At four places along the sides of a mobile robot, an upright holds the upper deck off the floor plate and gives the cover sheets something to screw to. The deck's underside is 223 mm above the floor plate, and its 4.5 mm screw hole lies on the upright's centreline, 5 mm inboard of the covers' inner face; two covers meet on that same centreline, each with M4 screws 10 mm from it, at 25 and 140 mm above the plate, while at the rear pair a welded rib, 6 mm thick and 50 high, comes in to 10 mm from the covers, with its front face 10 mm behind the centreline. The deck's corner weighs under 100 N, indoors, and 1,200 uprights are needed a year.

The load is nothing; the screws decide the section. I take 40 x 10 flat bar in S235, which welds to the floor plate, and saw it to 223 mm.

Ten millimetres reaches from the covers to the rib. It gives the cross holes a full 10 mm of M4 thread, and leaves 3 mm beside the M4 hole in the top end, which is threaded 11 mm deep. The width of 40 puts the cover screws 10 mm from the middle and 10 from each edge, so both sheets lie on solid metal right up to their joint.

All four cross holes go straight through, so there are no blind bottoms to tap, as long as they are tapped before the upright is welded in. At the rear pair the rib's end then covers half the mouth of one lower hole. An M4 x 10 screw through a 1.5 mm cover stops 1.5 mm short of the rib, but a weld along the rib's front face would run into the thread, so the rib is welded to the upright along its rear face only, with a 3 mm fillet. The piece is symmetrical, and fits any of the four places either way round.

The part in build123d (millimetres):

```python
"""Side post."""

from build123d import *

UP = (0, 0, 1)
LEFT = (1, 0, 0)
BACK = (0, 1, 0)
SIDES = (1, -1)
ON_BASE = (Align.CENTER, Align.CENTER, Align.MIN)
UNDER_TOP = (Align.CENTER, Align.CENTER, Align.MAX)
PITCH = {3: 0.5, 4: 0.7, 5: 0.8, 6: 1, 8: 1.25, 10: 1.5}  # ISO 261 coarse threads
CORE = {3: 2.5, 4: 3.3, 5: 4.2, 6: 5, 8: 6.8, 10: 8.5}  # tap drills


def at(x, y, z, up=UP, across=None):
    """A place whose z axis points along up."""
    return Plane((x, y, z), x_dir=across or (BACK if up[0] else LEFT), z_dir=up).location


GROUND = 25
DECK_Z = 258
FLOOR_T = 10
FLOOR_TOP = GROUND + FLOOR_T
POST_W, POST_T = 40, 10
POST_H = DECK_Z - FLOOR_TOP
COVER_SCREW_Y, COVER_SCREW_Z = 10, (60, 175)


def blind_thread(place, size, depth):
    """A tapped hole down from a place, with the tap drill's run-out."""
    with Locations(place):
        Cylinder(size / 2, depth, align=UNDER_TOP, mode=Mode.SUBTRACT)
        Cylinder(CORE[size] / 2, depth + 3 * PITCH[size], align=UNDER_TOP, mode=Mode.SUBTRACT)


with BuildPart() as part:
    Box(POST_T, POST_W, POST_H, align=ON_BASE)
    blind_thread(at(0, 0, POST_H), 4, 11)
    with Locations(*[at(0, s * COVER_SCREW_Y, z - FLOOR_TOP, LEFT) for s in SIDES for z in COVER_SCREW_Z]):
        Hole(4 / 2)

result = part.part
```
